The tip of a robot's arm hangs on one cross pin at the end of the arm bar, where it swings through 100 degrees; one is needed a year. In the middle the pin runs in two bronze bushes whose bores measure 9.97 mm once fitted, each reaching from 2 to 12 mm from the centre line. On either side it passes a 3 mm plate with clearance and then a tube with 2 mm walls and 10 mm holes, from 15.5 to 55.5 mm out. It may carry 400 N when the tip is caught, must come out with hand tools, and mustn't squeeze the tubes when it is secured.

Strength isn't what sets the diameter. Each bush passes 200 N to a tube wall 9.5 mm further out: 200 x 9.5 / 96 mm³ = 20 MPa, which is little for C45 steel. The bushes and tubes ask for a nominal 10 mm, and the pin is ground to 9.92 mm for 0.05 mm of running clearance.

It is 111.5 mm long, 0.5 mm more than the tubes' outer faces are apart. Washers at its ends are therefore clamped to the pin and not to the tubes, and the joint stays free.

Both ends are faced and tapped M6, 12 mm deep, for the screws that hold those washers. About 2 mm of wall remains round the thread. With no head or groove, the pin can be pushed out to either side, and a 0.3 mm chamfer leads it into the bushes.

The model, in build123d:

```python
"""Lower tip pin."""

import math
from build123d import *

PITCH = {3: 0.5, 4: 0.7, 5: 0.8, 6: 1, 8: 1.25, 10: 1.5}  # metric coarse threads
EDGE = 0.5  # lead-in of shafts and bores
PLAY = 0.5  # whole end play of this pin, half of it on each side
BUSH_RUN = 0.08
TUBE = 25
RAIL_IN = 58
RAIL_OUT = RAIL_IN + TUBE
PIN_D = 10
TIP_T = 3
TIP_W = 40
TIP_IN = TUBE / 2 + TIP_T
TIP_OUT = TIP_IN + TIP_W
UP = (Align.CENTER, Align.CENTER, Align.MIN)
Z = Vector(0, 0, 1)


def tan(degrees):
    return math.tan(math.radians(degrees))


def hole(at, along, d, depth, **more):
    return dict(at=tuple(at), along=tuple(along), d=d, depth=depth, **more)


def tapped(at, along, size, length, pitch=None):
    pitch = pitch or PITCH[size]
    return hole(at, along, size - pitch, length + 3 * pitch, tap=size, tap_depth=length, pitch=pitch)


def cut_holes(holes):
    """Drills, reams and taps the part being built."""
    for h in holes:
        r = h.get("ream", h["d"]) / 2
        with Locations(Plane(h["at"], z_dir=h["along"])):
            Cylinder(r, h["depth"], align=UP, mode=Mode.SUBTRACT)
            if "tap" in h:
                Cylinder(h["tap"] / 2, h["tap_depth"], align=UP, mode=Mode.SUBTRACT)
                with Locations((0, 0, h["depth"])):
                    Cone(r, 0, r / tan(59), align=UP, mode=Mode.SUBTRACT)
            if "tip" in h:
                Cylinder(h["d"] / 2, h["tip"], align=UP, mode=Mode.SUBTRACT)
                with Locations((0, 0, h["tip"])):
                    Cone(h["d"] / 2, 0, h["d"] / 2 / tan(59), align=UP, mode=Mode.SUBTRACT)
            if "countersink" in h:
                Cone(h["countersink"] / 2, r, h["countersink"] / 2 - r, align=UP, mode=Mode.SUBTRACT)


def stepped(start, *steps, edge=EDGE):
    """The outline (radius, z) of a turned piece from its (diameter, end) steps, with both ends chamfered."""
    line, z = [], start
    for d, end in steps:
        line = line[:-1] + [(d / 2, end)] if line and line[-1][0] == d / 2 else line + [(d / 2, z), (d / 2, end)]
        z = end
    return [(line[0][0] - edge, start), (line[0][0], start + edge), *line[1:-1], (line[-1][0], z - edge), (line[-1][0] - edge, z)]


def half_section(outline, bore=0):
    with BuildSketch(Plane.XZ) as section:
        Polygon((bore / 2, outline[0][1]), *outline, (bore / 2, outline[-1][1]), align=None)
    return section.sketch


LOWER_PIN_HALF, UPPER_PIN_HALF = TIP_OUT + PLAY / 2, RAIL_OUT + PLAY
LOWER_PIN_OUTLINE, UPPER_PIN_OUTLINE = [stepped(-half, (PIN_D - BUSH_RUN, half), edge=0.3) for half in (LOWER_PIN_HALF, UPPER_PIN_HALF)]
LOWER_PIN_HOLES, UPPER_PIN_HOLES = [[tapped((0, 0, s * half), -Z * s, 6, 12) for s in (-1, 1)] for half in (LOWER_PIN_HALF, UPPER_PIN_HALF)]
outline = LOWER_PIN_OUTLINE
holes = LOWER_PIN_HOLES

with BuildPart() as rod:
    revolve(half_section(outline), Axis.Z)
    cut_holes(holes)

result = rod.part
```
